The mount of a vertical thruster passes through the top of a pressure hull and needs a seal there. The hull's wall is too thin for a groove, and the mount's flange is to stay flat. So the space for the O-ring has to come from a separate piece between them.

About the common axis: the hull, a tube of 101.6 mm outside, has a flat round seat of 28.4 mm, milled 49.4 mm from the tube's axis, so across the tube the flat is only 23.7 mm wide; the mount has a 28 mm flange with a 0.3 mm chamfer, on an 18 mm stem. The O-ring lies round the stem, 17.17 mm inside with 1.78 mm cord. A nut inside the hull pulls flange and seat together, metal to metal through your piece.

Outside is sea water at 30 bar, inside is air. The mount's height will follow your thickness. Quantity: 400 a year.

A flat ring round the O-ring does the job: its thickness sets the squeeze and its bore is the groove's outer wall.

At 1.35 mm thick it compresses the 1.78 mm cord by 24 %. With a 22.7 mm bore round the 18 mm stem, the space is 2.35 x 1.35 mm, or 3.2 mm². The cord's 2.5 mm² fill 78 % of it, which leaves room for the rubber to spread.

The outside is 28 mm, the same as the flange, so it drops into the seat, whose two curved walls, one at each end along the tube, centre it with 0.2 mm of play. Across the tube the ring overhangs the flat, but its bore stays 0.5 mm inside the flat's edge, so the O-ring lies wholly on the flat. At 30 bar the sea adds at most π/4 × 22.7² × 3 = 1.2 kN to the nut's pull, about 7 MPa on the ring, so strength decides nothing.

I turn it from 6061-T6 tube and hard anodise it against sea water.

CAD program (build123d, mm):

```python
"""Vertical spacer."""

from collections import namedtuple
from math import dist, hypot
from build123d import *

Turned = namedtuple("Turned", "outside inside")


def turned(outside, inside=()):
    """A round piece from its corners (z, diameter, chamfer, radius of the arc that ends there), both lists with z rising."""
    lines = []
    for corners, toward in ((outside, -1), (inside, 1)):
        corners, line = [(*c, 0, 0)[:4] for c in corners], []
        for k, (z, d, bevel, arc) in enumerate(corners):
            if not bevel:
                line.append((z, d, arc))
                continue
            for n in (k - 1, k + 1):
                zn, dn = corners[n][:2] if 0 <= n < len(corners) else (z, d + toward)
                share = bevel / hypot(zn - z, (dn - d) / 2)
                line.append((z + (zn - z) * share, d + (dn - d) * share, 0))
        lines.append(line)
    return Turned(*lines)


def half_section(piece, plane=Plane.XZ):
    """The sketch that is revolved."""
    (first, *_), (last, *_) = piece.outside[0], piece.outside[-1]
    inside = piece.inside or [(first, 0, 0)]
    back = [(last, inside[-1][1]), *(p[:2] for p in inside[::-1]), (first, inside[0][1]), piece.outside[0][:2]]
    loop = [*piece.outside, *((z, d, 0) for z, d in back)]
    with BuildSketch(plane) as section:
        with BuildLine():
            for (z0, d0, _), (z1, d1, arc) in zip(loop, loop[1:]):
                if arc:
                    RadiusArc((d0 / 2, z0), (d1 / 2, z1), -arc)
                elif dist((z0, d0), (z1, d1)) > 1e-6:
                    Line((d0 / 2, z0), (d1 / 2, z1))
        make_face()
    return section.sketch


LIFT_FLANGE = 28
LIFT_SPACER_T = 1.35
LIFT_SPACER_BORE = 22.7
LIFT_SPACER = turned([(0, LIFT_FLANGE), (LIFT_SPACER_T, LIFT_FLANGE)], [(0, LIFT_SPACER_BORE), (LIFT_SPACER_T, LIFT_SPACER_BORE)])
piece = LIFT_SPACER

with BuildPart() as part:
    revolve(half_section(piece), Axis.Z)

result = part.part
```
